At both ends of a robot's lift, two rubber buffers stop the carriage, and each needs a post to stand on. Measured from the inner face of the end plate, the carriage must meet the buffers at 107 mm, before they give; the buffer is 20 mm in diameter and 15 mm high with an M6 stud 12 mm long, and an M6 screw through the plate reaches up to 13 mm into the post. If the drive runs on at its peak of 2,500 N with 60 kg on the carriage, one post may have to take all of about 3,100 N; 200 posts are needed a year.

The length follows from the stop: 107 mm less the 15 mm buffer leaves 92 mm.

A 16 mm drawn bar of 6061-T6 stays inside the buffer's 20 mm, so nothing has to be turned on the outside. The bar is sawn, faced to length, chamfered 0.5 mm and tapped at both ends.

The threads are M6 and 16 mm deep, which takes the 12 mm stud and the 13 mm screw without either touching bottom. Both ends are alike, so a post can't be fitted the wrong way round.

The weakest section is at the threads: 3,100 N on 173 mm² is 18 MPa, far below what the alloy bears.

The model, in build123d:

```python
"""Buffer post."""

from build123d import *

LEAD_IN = 0.5
PITCH = {2.5: 0.45, 3: 0.5, 4: 0.7, 5: 0.8, 6: 1, 8: 1.25, 10: 1.5}
TOP_Z, TOP_T = 364, 8
FOOT_Z, FOOT_T = TOP_Z + TOP_T, 20
COLUMN_Z = (FOOT_Z + FOOT_T, 1668)
LIFT_RANGE = (-610, 240)
CARRIAGE_Z = (1109, 1309)
BUFFER_H = 15
BUFFER_POST_L = CARRIAGE_Z[0] + LIFT_RANGE[0] - COLUMN_Z[0] - BUFFER_H
Z = Vector(0, 0, 1)
HIGH = (Align.CENTER, Align.CENTER, Align.MAX)


def at(point, out=Z, x=None):
    """A place on a face; its z points out of the face."""
    return Location(Plane(origin=point, x_dir=x, z_dir=out))


def holes(places, d, depth):
    with Locations(*places):
        Cylinder(d / 2, depth, align=HIGH, mode=Mode.SUBTRACT)


def tapped(places, d, depth):
    """Blind threads, with the core drilled three pitches further."""
    holes(places, d, depth)
    holes(places, round(d - PITCH[d] + 0.001, 2 if d < 3 else 1), depth + 3 * PITCH[d])


def outline(points, plane=Plane.XY, radius=0):
    """A polygon; a third number rounds that corner."""
    turn = sum(a[0] * b[1] - a[1] * b[0] for a, b in zip(points, [*points[1:], points[0]]))
    with BuildSketch(plane) as sketch:
        Polygon(*(p[:2] for p in (points if turn > 0 else points[::-1])), align=None)
        for p in points:
            if r := p[2] if len(p) > 2 else radius:
                fillet(sketch.vertices().sort_by_distance((*p[:2], 0))[0], r)
    return sketch.sketch


def section(points):
    """Half section of a turned piece, as radius and z; a third number chamfers that corner."""
    corners = []
    for before, p, after in zip([points[-1], *points], points, [*points[1:], points[0]]):
        here = Vector(*p[:2])
        corners += [tuple(here + (Vector(*q[:2]) - here).normalized() * p[2])[:2] for q in (before, after)] if len(p) > 2 else [p]
    return outline(corners, Plane.XZ)


def ring(bore, od, z0, z1, edge=0):
    extra = (edge,) if edge else ()
    return section([(bore / 2, z0), (od / 2, z0, *extra), (od / 2, z1, *extra), (bore / 2, z1)])


with BuildPart() as post:
    revolve(ring(0, 16, 0, BUFFER_POST_L, LEAD_IN), Axis.Z)
    tapped([at((0, 0, 0), -Z), at((0, 0, BUFFER_POST_L))], 6, 16)

result = post.part
```
